- Joins one steered wheel to a robot's floor and carries its belt drive. Datum: kingpin axis at floor-top level; x outboard.
- Ground load, 62 mm outboard and 120 mm down: 420 N up, 290 N sideways.
- Kingpin: two 25 × 47 × 12 bearings at z = 8.5 to 32.5, a 47 × 6 seal below.
- Tyre: 200 mm, axle at z = −20, inner face 36 mm from the kingpin, swinging ±93°.
- Frame: wall from x = −119 to −116 with a 60 mm wide opening. Floor holes: M6 at (−165 ± 30, ±30), 6 mm dowels at (−165, ±30), a 6.6 mm drain at (−162, 0).
- Drive: motor plate at z = 60, M5 at (−170 ± 26, ±35.5); belt and 48 mm pulleys at z = 35.5 to 58.5.
- Cover: M4 at (−42, −11), (−102, −11).
- 8 mm stop pins at (−32, ±20).
- Spray gets in. 800 a year.

The tyre swings round this arm, so its outer part is only 54 mm wide with a round nose. That leaves 9 mm to the tyre at 90° of lock, about 4.5 mm at 93°, and 3 mm each side in the wall's opening. Inside the frame it widens to an 84 mm heel, which spreads the screws. The fillets at the heel's root reach into the opening, so I keep them to 5 mm, which leaves 1.4 mm to the wall's inner corners. Fillets of 7.5 mm would leave only 0.4 mm, which the play of the wall's screws and its welding can use up.

I mill it from a 6061-T6 block, with bearing seat and dowel holes in one set-up, so the kingpin stands square to the floor.

The thinnest section runs through the bearing seat: two 3.5 mm walls, 34.5 mm high. The load's moment there is 420 × 0.062 + 290 × 0.137 = 66 N m at most, which gives about 50 MPa against a yield of 276.

A 2 mm lip above the bearings takes the wheel's upward push; a circlip holds them from below.

Cheeks 13 mm wide rise to carry the motor plate, and the belt runs in the 58 mm well between them. Two pockets save weight, and each has a 6.6 mm drain.

CAD program (FreeCAD, mm):

```python
"""Steering arm. Here z = 0 is the ground; the floor's top, the brief's z = 0, is at z = 120."""

import FreeCAD as App
import Part
from FreeCAD import Vector

UP = Vector(0, 0, 1)
DOWN = Vector(0, 0, -1)
PITCH = {2.5: 0.45, 3: 0.5, 4: 0.7, 5: 0.8, 6: 1, 8: 1.25}
CLEAR = {2.5: 2.9, 3: 3.4, 4: 4.5, 5: 5.5, 6: 6.6}
TIGHT, SNUG = 0.03, 0.01  # by how much a dowel, and a bearing's outer ring, exceed their holes


def four(x, y, cx=0, cy=0):
    return [(cx + i * x, cy + j * y) for i in (-1, 1) for j in (-1, 1)]


def level(spots, z):
    return [Vector(x, y, z) for x, y in spots]


FLOOR_TOP = 120
ARM_W, ARM_TOP, HEEL, HEEL_W, BELT_WELL, CHEEK_TOP = 54, 154.5, (-206, -121), 84, (-201, 58), 180
KING_SEAT, KING_SEAT_TOP, KING_BEARING, KING_CLIP = 47 - SNUG, 152.5, (25, 47, 12), (49.5, 1.85)
KING_SEAT_FOOT = KING_SEAT_TOP - 2 * KING_BEARING[2]
ARM_POCKETS, ARM_POCKET_FLOOR = [(-72, 40, 38), (-162, 70, 40)], 128
ARM_DRAIN, ARM_DRAINS = CLEAR[6], [(x, 0) for x, _, _ in ARM_POCKETS]  # each pocket drains downward, the heel's through the floor
ARM_SCREWS, ARM_DOWELS, STOP_PINS = four(30, 30, -165), [(-165, -30), (-165, 30)], [(-32, -20), (-32, 20)]
STOP_PIN, STOP_PIN_DEPTH = (8, 28), 16  # the knuckle meets them 3 degrees past full lock
BELT_SPAN = 170
PLATE_SCREWS = four(26, 35.5)
HOOD_SCREWS = [(-42, -11), (-102, -11)]


def drill(d, depth, spots, way=DOWN, point=False):
    tools = []
    for at in spots:
        tools.append(Part.makeCylinder(d / 2, depth, at, way))
        if point:
            tools.append(Part.makeCone(d / 2, 0, 0.3 * d, at + way * depth, way))
    return tools


def tap(d, depth, spots, way=DOWN):
    """Blind tapped holes."""
    return drill(round(d - PITCH[d], 2), depth + 2 * PITCH[d], spots, way, point=True) + drill(d, depth, spots, way)


def ream(d, depth, spots, way=DOWN):
    """Blind reamed holes."""
    return drill(round(d) - 0.25, depth + 0.6, spots, way, point=True) + drill(d, depth, spots, way)


def lead_in(d, at, way=DOWN, size=0.5):
    return Part.makeCone(d / 2 + size, d / 2, size, at, way)


def upright_edges(shape, x, y):
    """The upright edges at x and at y or -y."""
    return [e for e in shape.Edges
            if e.BoundBox.ZLength > 1 and isinstance(e.Curve, Part.Line)
            and abs(e.CenterOfMass.x - x) < 0.01 and abs(abs(e.CenterOfMass.y) - y) < 0.01]


def oblong(w, h, r, x, z0, z1):
    block = Part.makeBox(w, h, z1 - z0, Vector(x - w / 2, -h / 2, z0))
    if r:
        corners = upright_edges(block, x - w / 2, h / 2) + upright_edges(block, x + w / 2, h / 2)
        block = block.makeFillet(r, corners)
    return block


def arm_blank():
    """Round about the kingpin, and straight from there to the heel."""
    r, w = ARM_W / 2, HEEL_W / 2
    back, front = HEEL
    sides = Part.makePolygon(level([(0, r), (front, r), (front, w), (back, w),
                                    (back, -w), (front, -w), (front, -r), (0, -r)], FLOOR_TOP))
    nose = Part.Arc(*level([(0, -r), (r, 0), (0, r)], FLOOR_TOP)).toShape()
    blank = Part.Face(Part.Wire(sides.Edges + [nose])).extrude(UP * (CHEEK_TOP - FLOOR_TOP))
    blank = blank.makeFillet(4, upright_edges(blank, back, w) + upright_edges(blank, front, w))
    return blank.makeFillet(5, upright_edges(blank, front, r))  # they clear the corners of the wall's opening by 1.4


def belt_well():
    """In the heel; with the motor plate and the hood it shuts the belt in."""
    return oblong(120, BELT_WELL[1], 9.5, BELT_WELL[0] + 60, ARM_TOP, CHEEK_TOP)


king_foot = Vector(0, 0, FLOOR_TOP)

cuts = [belt_well(), oblong(200, 100, 0, HEEL[1] + 100, ARM_TOP, CHEEK_TOP)]
for x, length, w in ARM_POCKETS:
    cuts.append(oblong(length, w, 10, x, ARM_POCKET_FLOOR, ARM_TOP))
cuts += drill(ARM_DRAIN, ARM_POCKET_FLOOR - FLOOR_TOP, level(ARM_DRAINS, FLOOR_TOP), UP)
cuts += drill(KING_SEAT, KING_SEAT_TOP - FLOOR_TOP, [king_foot], UP)
cuts += drill(KING_BEARING[1] - 6, ARM_TOP - FLOOR_TOP, [king_foot], UP)
cuts += drill(*KING_CLIP, [Vector(0, 0, KING_SEAT_FOOT)])
cuts.append(lead_in(KING_SEAT, king_foot, UP))
cuts += tap(6, 14, level(ARM_SCREWS, FLOOR_TOP), UP)
cuts += ream(6 - TIGHT, 8, level(ARM_DOWELS, FLOOR_TOP), UP)
cuts += ream(STOP_PIN[0] - TIGHT, STOP_PIN_DEPTH, level(STOP_PINS, FLOOR_TOP), UP)
cuts += tap(5, 12, [Vector(x - BELT_SPAN, y, CHEEK_TOP) for x, y in PLATE_SCREWS])
cuts += tap(4, 10, level(HOOD_SCREWS, ARM_TOP))

arm = arm_blank()
for tool in cuts:
    arm = arm.cut(tool)

result = arm.removeSplitter()
Part.show(result)
```
